- Two of these hold an air pump and a battery cell down, side by side, in a hand-held case.
- Datum: x from the case's centre line, height from the top of the cell.
- Pump: a cylinder along the case, axis at x = -8 and 4.9 mm below the datum. Its radius is 13.6 mm under one clamp, where squeezed foam wraps it, and 13.5 mm under the other.
- Cell: 18.5 mm across, centred at x = 21.7.
- Screw posts: 4.4 mm across, tops at datum height, at x = -26.5 and 9.3, for ST2.2 screws.
- A circuit board lies 12 mm above the datum.
- Worst load is a 1 m fall on the face, taken as 500 g: 153 N up from the cell and 88 N from the pump on the clamp without foam, 72 N and 231 N on the foamed one. The clamps' middles are 29 mm apart; from the foamed one toward the other, the cell's middle lies 19.7 mm along and the pump's 8 mm, and each weight is taken at its middle.
- 60,000 a year.

No post fits beyond the cell, so the clamp reaches over it as a tongue. The cell bears on it 12.4 mm past the nearer screw. In a fall that makes up to 153 x 12.4 = 1,900 N mm at the screw. A flat 2.5 mm strap, 14 mm wide less its 2.6 mm hole, would see about 160 MPa there, and ABS breaks well below that.

Two ribs, 1.6 mm thick and 6 mm high, run from the arch to near the tongue's end, one on each side of the screw. I estimate they bring the stress to about 38 MPa in compression along their tops, and 20 MPa in tension on the underside. ABS yields at some 40 MPa, so little is in hand, to be proved by a drop test.

The arch is bored to a radius of 13.6 mm, so one shape fits both places on the pump. It is 2 mm thick, and its crown stays 1.3 mm under the board. Everything draws up or down, so the mould is a plain two-part one, parted along the underside.

The model, in build123d:

```python
"""Pump clamp. Two hold pump and cell down in their cradles"""

from build123d import *

DRAFT = 1
CASE_W = 70
CASE_H = 45
WALL = 2
BOSS_D = 4.4
CLEAR_D = 2.6
PUMP_X = -8
PUMP_Z = 17
MOTOR_D = 24.4
FOAM_T = 2
FOAM_SQUEEZE = 0.6
CELL_X = 21.7
CELL_D = 18.5
CELL_Z = WALL + FOAM_T - FOAM_SQUEEZE + CELL_D / 2
CLAMP_X = (-26.5, 9.3)
CLAMP_W = 14
CLAMP_T = 2.5
CLAMP_RIB = (1.6, 6)
CLAMP_Z = CELL_Z + CELL_D / 2
CRADLE_R = MOTOR_D / 2 + FOAM_T - FOAM_SQUEEZE

left, right = CLAMP_X[0] - BOSS_D + 0.9, CELL_X + BOSS_D
with BuildPart() as clamp:
    with BuildSketch(Plane.XZ) as section:
        with Locations((PUMP_X, PUMP_Z - CLAMP_Z)):
            Circle(CRADLE_R + WALL)
        Rectangle(CASE_W, CASE_H, align=(Align.CENTER, Align.MAX), mode=Mode.SUBTRACT)
        with Locations(((left + right) / 2, CLAMP_T / 2)):
            Rectangle(right - left, CLAMP_T)
        with Locations((PUMP_X, PUMP_Z - CLAMP_Z)):
            Circle(CRADLE_R, mode=Mode.SUBTRACT)
    extrude(amount=CLAMP_W, both=True)
    with BuildSketch():
        with Locations(((left + right) / 2, 0)):
            RectangleRounded(right - left, CLAMP_W, 1.5)
    extrude(amount=CRADLE_R, taper=DRAFT, mode=Mode.INTERSECT)
    with BuildSketch(Plane.XY.offset(CLAMP_T + CLAMP_RIB[1])):  # ribs from the arch to the tongue's end
        with Locations(*[(PUMP_X, way * (CLAMP_W / 2 - CLAMP_RIB[0] - 0.5)) for way in (-1, 1)]):
            Rectangle(right - PUMP_X - 1, CLAMP_RIB[0], align=(Align.MIN, Align.CENTER))
    extrude(amount=-CLAMP_RIB[1] - 1, taper=-DRAFT)
    with Locations((PUMP_X, 0, PUMP_Z - CLAMP_Z)):
        Cylinder(CRADLE_R, 2 * CLAMP_W, rotation=(90, 0, 0), mode=Mode.SUBTRACT)
    with Locations(*[(x, 0, 0) for x in CLAMP_X]):
        Cylinder(CLEAR_D / 2, 3 * WALL, mode=Mode.SUBTRACT)

result = clamp.part
```
